A propeller is keyed to its shaft but can still slide off the end. Close the hub, hold it on, and carry a zinc anode as the tip.

With the hub's rear face as datum: the hub is 72 mm across with a 16 mm bore, and the shaft ends 3 mm inside it. The shaft has an M6 thread, 14 mm deep. The anode is 50 mm across; its screw is M6 × 30, and anode insert and lock washers together take up 11.2 mm under the head. The screw must clamp the hub, not just the shaft.

Going astern, the propeller pulls away from the shaft with at most 230 N. Everything is in seawater, and the anode needs metal contact with the hub. Four a year.

The clamping force has to reach the hub, so nothing may touch the shaft's end. A 15.9 mm spigot centres the part in the hub's bore but is only 2 mm long, which leaves a 1 mm gap.

The rest is a disc, 6.5 mm thick. It is 72 mm across at the hub for its first 3 mm, then tapers to 50 mm to meet the anode without a step. The screw passes through a 6.6 mm hole. It uses 11.2 + 6.5 + 3 = 20.7 mm before the thread, so 9.3 mm engages, about one and a half diameters.

The 230 N pull is small: sheared round the 16 mm bore, 230 / (π × 16 × 6.5) = 0.7 MPa.

I turn it from 6061-T6 bar in two chuckings. The faces towards anode and hub stay bare, for contact.

The part in OpenSCAD (millimetres):

```openscad
// Spinner.

$fn = 192;

clear_m6 = 6.6;

hub_r = 36;
hub_bore = 16;
spinner_length = 6.5;
anode_d = 50; // an anode is the spinner's tip; the screw clamps both through the anode's insert

spinner_section = [
    [clear_m6 / 2, -2],
    [hub_bore / 2 - 0.4, -2],
    [hub_bore / 2 - 0.05, -1.6],
    [hub_bore / 2 - 0.05, 0],
    [hub_r, 0],
    [hub_r, 3],
    [anode_d / 2, spinner_length],
    [clear_m6 / 2, spinner_length],
];

module spinner() {
    rotate_extrude()
        polygon(spinner_section);
}

spinner();
```
